- Guides the lower end of a hydraulic hammer in its steel box. One stands at the front and one at the rear.
- Datum: the box's floor and the tool axis.
- The faces behind the two pads are 266 mm apart; the hammer's head between them measures 215 and is 225 wide. Total play: 1 mm.
- Width free for the pad: 276 mm.
- Upper guides stand on it at 540 up. The hammer's shoulder lies at 550 and must not rest on it.
- Tool keys, 70 high × 30 wide, pass through at 185 up, 52.2 either side of centre.
- At the rear a grease coupler passes at 250 up, through a 26 mm hole.
- The hammer is lowered in from above.
- Load: about 70 kN when the tool pries, with short sliding strokes in dust and grease.
- 120 a year.

The pad must slide dry if the grease runs out, and wear before the hammer does. Cast nylon (PA6) does both. At 70 kN over some 100,000 mm² it carries 0.7 N/mm² on average.

Taking 215 and 1 mm of play from 266 leaves 50, so each pad is 25 thick. It is 273 wide and 534 high, and ends 16 mm under the hammer's shoulder, which keeps the weight on the buffer below.

Nylon takes up water, and outdoors it grows by about 1%. The two thicknesses then use 0.5 mm of the hammer's play, which still leaves it free. But a pad 275 wide grows by 2.75 mm and has only 1 mm to do so: it jams between the box's sides. So the pad is cut 273 wide; swollen, it measures 275.7 in the 276. A pad 540 high grows by 5.4 mm. That still leaves 4.6 under the shoulder, but it pushes up the upper guides, which have only 0.5 mm free below the buffer above them. So the pad is cut 534 high; swollen, it measures 539.3. Until then the upper guides stand up to 6 mm low, which their openings allow.

The pads at the box's sides carry the upper guides too, so I ask their designer to cut them 534 high as well, and the shims behind all four pads. The upper guides are nylon themselves: 790 high, they grow by 7.9 mm. I ask their designer to cut them 8 mm shorter.

Two round-ended slots of 80 × 34 let the keys through. I put the 26 mm coupler hole in both pads, though only the rear one needs it: one drawing then serves both ends, and the pads can't be mixed up.

The upper inside edge has an 8 mm chamfer, which catches the head as it comes down on the crane. All of it is routed from slab.

The part in CadQuery (millimetres):

```python
"""End pad. Y is the height, counted from the top of the box's flange: the box's floor lies at -1400. X = 0 is the tool axis, Z = 0 the pad's back."""

import cadquery as cq

housing_bottom = -1400
side_w = 140
rear_grease_hole = (-1150, 26)
pad_t = 25
pad_joint_z = -860
pad_lead_in = 8
swell_room = (2, 6)  # taken off the pad's width and height: nylon grows by about 1% as it takes up water
pad_shim_t, pad_play = 2, 1  # the shims behind the pads are picked, 0.5 to 4 thick, for the painted housing, to leave the hammer this play
lined_w = side_w - pad_shim_t
tool_flats = 74
key_size, key_z = (30, 70), -1215
key_slot = (key_size[1] + 10, key_size[0] + 4)

key_y = (tool_flats + key_size[0]) / 2 + 0.2
width = 2 * lined_w - pad_play - swell_room[0]
low, high = housing_bottom, pad_joint_z - swell_room[1]

# the pad, with the ways to the tool's keys and its grease nipple
blank = (
    cq.Workplane("XY")
    .pushPoints([(0, (low + high) / 2)])
    .rect(width, high - low)
    .pushPoints([(-key_y, key_z), (key_y, key_z)])
    .slot2D(*key_slot, angle=90)
    .pushPoints([(0, rear_grease_hole[0])])
    .circle(rear_grease_hole[1] / 2)
    .extrude(pad_t)
)

result = blank.faces(">Z").edges(">Y").chamfer(pad_lead_in)
```
